Four of these per oven, 1,600 a year, guide a heavy window that floats behind a door and set how far it may travel. Taking the door side of the 1.2 mm stainless corner clip as datum, the 2 mm door sheet begins 14 mm away at rest and has an 8 mm hole for the part; from there the clip may move 2.5 mm towards the door and 4.5 mm away from it, with a firm stop at both ends. A coil spring of 11.6 mm bore stands between clip and door and must not buckle or rub, the clip offers a 5.2 mm hole, and with the door open at about 200 °C a stud may carry 20 N of the glass's weight sideways.

One turned part can guide the spring, carry the glass and set both stops, because all of these lie on one axis. It is stainless 304, which welds to the clip and needs no coating when hot.

- **Spigot**, 5 mm diameter and 1.2 mm long: it centres the stud in the clip's hole and is welded there.
- **Body**, 11 mm diameter: it fills the spring's bore with 0.3 mm a side. At 11.5 mm long it meets the door after 2.5 mm of travel.
- **Shank**, 7 mm diameter: it slides in the 8 mm hole and ends 20.5 mm from the clip. A washer on its end then meets the door after 4.5 mm the other way.

An M4 thread, 8.5 mm deep, takes the washer's screw, so the window can be removed. The spigot is the weakest section: 20 N x 19.5 mm / 12.3 mm³ = 32 MPa.

The part in build123d (millimetres):

```python
"""Guide stud."""

from build123d import *

UNDER = (Align.CENTER, Align.CENTER, Align.MAX)
SKIN = 1.2
SHEET = 2
CLIP_X = 16
FLOAT = (-2.5, 4.5)
SPRING_L = CLIP_X - SHEET


def turned(profile):
    """A solid round z, from (diameter, z) along its outside."""
    with BuildPart() as solid:
        with BuildSketch(Plane.XZ):
            Polygon((0, profile[0][1]), *[(d / 2, z) for d, z in profile], (0, profile[-1][1]), align=None)
        revolve(axis=Axis.Z)
    return solid.part


def blind(z, d, pitch, depth):
    """A tapped blind hole down from z; the flat-bottomed core goes three pitches deeper."""
    with Locations((0, 0, z)):
        Cylinder(d / 2, depth, align=UNDER, mode=Mode.SUBTRACT)
        Cylinder((d - pitch) / 2, depth + 3 * pitch, align=UNDER, mode=Mode.SUBTRACT)


STUD_STOP, STUD_END, STUD_THREAD = SPRING_L + FLOAT[0], CLIP_X + FLOAT[1], 8.5
SPRING_STUD = [(5, -SKIN), (5, 0), (11, 0), (11, STUD_STOP), (7, STUD_STOP), (7, STUD_END - 0.3), (6.4, STUD_END)]

with BuildPart() as stud:
    add(turned(SPRING_STUD))
    blind(STUD_END, 4, 0.7, STUD_THREAD)

result = stud.part
```
